- Carries a satellite antenna on top of a mast on a field rover.
- Mast: a 40 x 40 mm end, level, with an M8 thread in its middle (the datum).
- Antenna: 0.42 kg, 165 mm across, with a 5/8-11 thread 20 mm deep in its base. The base is flat out to 18 mm from its axis; beyond 33 mm its underside is at least 11 mm up.
- The antenna is held from below by a hex bolt 22 mm long, 24 mm across flats, which must clear the mast's side.
- Jolts of 5 g on rough ground; sun, dew and dust.
- 6 a year.

The antenna's bolt comes from below, so it can't share the mast's axis. I set it 40 mm out. The mast's side is then 20 mm from the bolt, and the hex head, 13.9 mm to its corners, turns freely. On top, the M8 screw's head is 4.4 mm high and sits under the raised part of the antenna's underside.

That gives a flat plate of 80 x 40 mm with 3 mm corners, a 9 mm hole for the mast's screw and a 17 mm hole for the bolt. It is laser-cut from 5 mm 6061-T6 and anodised against the weather; nothing needs bending.

At 5 g the antenna weighs 21 N. At the mast's edge, 20 mm in, that bends the plate with 0.4 N m, about 2.5 MPa. The thickness suits the bolt: 17 mm of it enters the 20 mm thread. One screw means that only friction stops the plate from turning, so it must be tight.

The model, in CadQuery:

```python
"""Antenna plate."""

import cadquery as cq

PROFILE = 40
PROFILE_R = 3
CLEAR = {3: 3.4, 4: 4.5, 5: 5.5, 6: 6.6, 8: 9, 10: 11, 14: 15.5}  # clearance holes
PLATE_T = 5
ANTENNA_OUT = 40

plate = (
    cq.Workplane("XY")
    .center(ANTENNA_OUT / 2, 0)
    .rect(ANTENNA_OUT + PROFILE, PROFILE)
    .extrude(PLATE_T)
    .edges("|Z")
    .fillet(PROFILE_R)
)
plate = plate.cut(cq.Workplane("XY").circle(CLEAR[8] / 2).extrude(PLATE_T))
plate = plate.cut(cq.Workplane("XY").center(ANTENNA_OUT, 0).circle(8.5).extrude(PLATE_T))

result = plate
```
